- Job: gives the removable end door of a robot's battery box something to be screwed to, at one side of the box.
- Datum: the outer face of the box's side wall, the inner face of the door, and the lower screw.
- Side wall: 2 mm aluminium 5052, ending flush with the door's inner face. It runs at least 20 mm past both screws.
- Door: 2 mm sheet, held on this side by two M5 × 10 screws, 5 mm outside the wall and 60 mm apart in height. It reaches 11 mm outside the wall.
- Load: a 9 kg battery pressing on the door at 4.2 m/s², 38 N over four screws. The door comes off for every battery change.
- Indoors, near the floor, damp at times.
- 100 a year.

The door needs threads that survive repeated use, and a 2 mm wall offers none: a flange bent from it would hold two and a half turns of M5, and its edge is too thin to tap. A solid bar along the wall's edge solves it. I take 10 mm square aluminium 6061, which welds to the 5052 wall and comes from stock with its faces finished.

The screws sit 5 mm from the wall, so they fall in the middle of the bar with 2.5 mm of metal each side of the thread. An M5 × 10 screw passes the 2 mm door and has 8 mm in the bar. Both holes are tapped right through, so no screw can bottom before it clamps.

The bar runs 12 mm past each screw, which makes it 84 mm long. At about 10 N a screw, strength decides nothing. It is sawn, drilled and tapped, then coated after welding together with the box. Both holes are plugged for that, since coating in the threads would jam the screws.

The part in FreeCAD (millimetres):

```python
"""Door bar. Welded to each side of the box, for the door's screws.

The origin is on the bar's axis, at floor height, so the lower screw is at z = 100. The door lies on the face at x = -5, and the side wall on the face at y = 5 or y = -5.
"""

import FreeCAD as App
import Part
from FreeCAD import Vector

X = Vector(1, 0, 0)

DOOR_BAR = 10
DOOR_SCREW_Z = (100, 160)

DOOR_BAR_Z = (DOOR_SCREW_Z[0] - 12, DOOR_SCREW_Z[1] + 12)
DOOR_BAR_HOLES = [Part.makeCylinder(5 / 2, DOOR_BAR + 2, Vector(-DOOR_BAR / 2, 0, z), X) for z in DOOR_SCREW_Z]

part = Part.makeBox(DOOR_BAR, DOOR_BAR, DOOR_BAR_Z[1] - DOOR_BAR_Z[0], Vector(-DOOR_BAR / 2, -DOOR_BAR / 2, DOOR_BAR_Z[0]))
part = part.cut(DOOR_BAR_HOLES)

result = part
Part.show(result)
```
